Three switches watch the worm wheel of a solar tracker's drive, and one bracket should hold them all. Datum: the wheel's axis, heights from the wall; the bracket stands on +x.

- The wall has M4 threads, 9.5 deep, at x = 63, y = ±14.
- Two limit switches lie flat at height 12. Each is 10 by 20 by 6.4 mm, with M2 holes 9.5 apart, centred at 51.3 mm radius and ±14°, and square to the radius. Their plungers point at the axis. The holes lie 2.5 mm from the back of each body and 7.5 mm from its plunger's face.
- An optical switch bolts to an upright face at x = 56 with M3 screws 19 mm apart, centred at height 42.75.

The wheel turns within 47.3 mm radius from height 20 to 32, and a thin vane within 49 mm at height 42 to 43.5. A cam below them turns within 42.7 mm. Forces are a few newtons, but positions must hold. 50 a year.

The switches' trip points depend on where they sit relative to each other, so I mill the bracket from one block of 6061-T6. A bent sheet could carry these forces too, but its bend would shift the upright face from piece to piece.

The foot is 12 mm high, which puts the limit switches at their height directly. It starts at x = 45, clear of the cam, and leaves 2.6 mm of metal beside the nearest M2 thread. The post is 13 by 12 mm and 58 high, enough for the upper M3 thread at 52.25. Its face at 56 stays 7 mm outside the vane.

The M4 heads sink into counterbores 4.5 mm deep, behind the limit switches, so the bracket can be taken off with all its switches on.

The small threads are blind and need no jig. The four M2 threads stand square to the foot, and only their rows lie at 14°, so they are tapped in the same set-up as the counterbores. The inner two lie 5.4 mm from the post, which rises 46 mm above the foot, so they need a slim, long holder. The two M3 threads take a second set-up, with the upright face on top.

CAD program (build123d, mm):

```python
"""Switch bracket. About the wheel's axis. The limit switches lie on its foot, and the home switch stands on its post."""

from build123d import *

PITCH = {2: 0.4, 3: 0.5, 4: 0.7, 5: 0.8, 6: 1.0, 8: 1.25}
CORE = {2: 1.6, 3: 2.5, 4: 3.3, 5: 4.2, 6: 5.0, 8: 6.8}
CLEAR = {2: 2.4, 3: 3.4, 4: 4.5, 5: 5.5, 6: 6.6, 8: 9.0}
COUNTERBORE = {4: (7.5, 4.5), 5: (9.5, 5.5)}
HUB_TO = 42
LIMIT_R = 51.3
LIMIT_ANGLE = 14
LIMIT_PITCH = 9.5
VANE_T = 1.5
BRACKET_FRONT, BRACKET_BACK, BRACKET_W, BRACKET_T = 45, 69, 44, 12
BRACKET_X, BRACKET_POST, BRACKET_H = 56, 12, 58
BRACKET_SCREWS = [(63, -14), (63, 14)]
OPTO_Z, OPTO_PITCH = HUB_TO + VANE_T / 2, 19
UNDER = (Align.CENTER, Align.CENTER, Align.MAX)
CUT = Mode.SUBTRACT


def facing(normal, points):
    """Places whose z axis stands out of a face."""
    return [Plane(origin=p, z_dir=normal).location for p in points]


def on_top(points, z):
    return facing((0, 0, 1), [(x, y, z) for x, y in points])


def drilled(places, d, depth):
    """Blind holes that end in the drill's point."""
    with Locations(*places):
        Cylinder(d / 2, depth, align=UNDER, mode=CUT)
        with Locations((0, 0, -depth)):
            Cone(0, d / 2, 0.3 * d, align=UNDER, mode=CUT)


def bored(places, d, depth):
    with Locations(*places):
        Cylinder(d / 2, depth, align=UNDER, mode=CUT)


def tapped(places, size, depth):
    """Blind threads, drilled two pitches deeper."""
    bored(places, size, depth)
    drilled(places, CORE[size], depth + 2 * PITCH[size])


def counterbored(places, size, through, depth=None):
    bored(places, CLEAR[size], through)
    bored(places, COUNTERBORE[size][0], depth or COUNTERBORE[size][1])


LIMIT_PLACES = [Rot(0, 0, a) * Pos(LIMIT_R, 0, BRACKET_T) * Rot(0, 0, 180) for a in (-LIMIT_ANGLE, LIMIT_ANGLE)]
LIMIT_SCREWS = [place * Pos(0, y) for place in LIMIT_PLACES for y in (-LIMIT_PITCH / 2, LIMIT_PITCH / 2)]
OPTO_SCREWS = [(BRACKET_X, 0, OPTO_Z + z) for z in (-OPTO_PITCH / 2, OPTO_PITCH / 2)]

back = (Align.MAX, Align.CENTER, Align.MIN)
with BuildPart() as bracket:
    with Locations((BRACKET_BACK, 0, 0)):
        Box(BRACKET_BACK - BRACKET_FRONT, BRACKET_W, BRACKET_T, align=back)
        Box(BRACKET_BACK - BRACKET_X, BRACKET_POST, BRACKET_H, align=back)
    counterbored(on_top(BRACKET_SCREWS, BRACKET_T), 4, BRACKET_T)
    tapped(LIMIT_SCREWS, 2, 6.5)
    tapped(facing((-1, 0, 0), OPTO_SCREWS), 3, 6.5)

result = bracket.part
```
